Two parallel beams carry the middle panel of a three-panel solar array, with a hinged wing at each end. Measured from the array's middle, each beam ends at the wing seams, at ±508 mm, where the wings' 38 mm deep beams butt against it. Two cross members, centred at ±107 mm, meet its side and carry it. Panel rails lie on it at ±235 mm, and hinge plates are welded to its sides at both ends. Each wing loads a beam with 240 N of wind and up to 140 N of weight, 1,016 mm from the middle. The tilt actuator pushes one of the two beams at its middle with 6 kN. Both are to be alike, for outdoor use, 40 a year.

The worst case is the beam with the actuator. The wing bends it over its support with 380 N x 0.909 m = 345 N m. The actuator adds 6,000 N x 0.213 m / 4 = 320 N m between the supports.

A square S355 tube of 38.1 x 3 mm has a section modulus of 4,300 mm³, so the sum gives about 155 MPa, under half the yield stress. The other beam sees about half of that, but one size keeps both frame sides alike.

The 38.1 mm depth matches the wings' beams, so the ends meet face to face and pass on the wind's thrust. Flat sides give the hinge plates and cross members straight weld seams.

The beam is sawn square to 1,016 mm, from seam to seam. It has no holes: everything is welded on, and the wall stays whole where the bending is greatest.

The model, in CadQuery:

```python
"""Centre beam, along z from its end at one seam; the array's middle lies at z = 508."""

import cadquery as cq

MODULE_W = 992
SEAM = 24
SEAM_X = (MODULE_W + SEAM) / 2
BEAM_W, BEAM_H, BEAM_WALL = 38.1, 38.1, 3  # rectangular tube, with corners of 1.5 walls
BEAM_L = 2 * SEAM_X

bore = (
    cq.Workplane("XY")
    .rect(BEAM_W - 2 * BEAM_WALL, BEAM_H - 2 * BEAM_WALL)
    .extrude(BEAM_L)
    .edges("|Z")
    .fillet(0.5 * BEAM_WALL)
)

result = (
    cq.Workplane("XY")
    .rect(BEAM_W, BEAM_H)
    .extrude(BEAM_L)
    .edges("|Z")
    .fillet(1.5 * BEAM_WALL)
    .cut(bore)
)
```
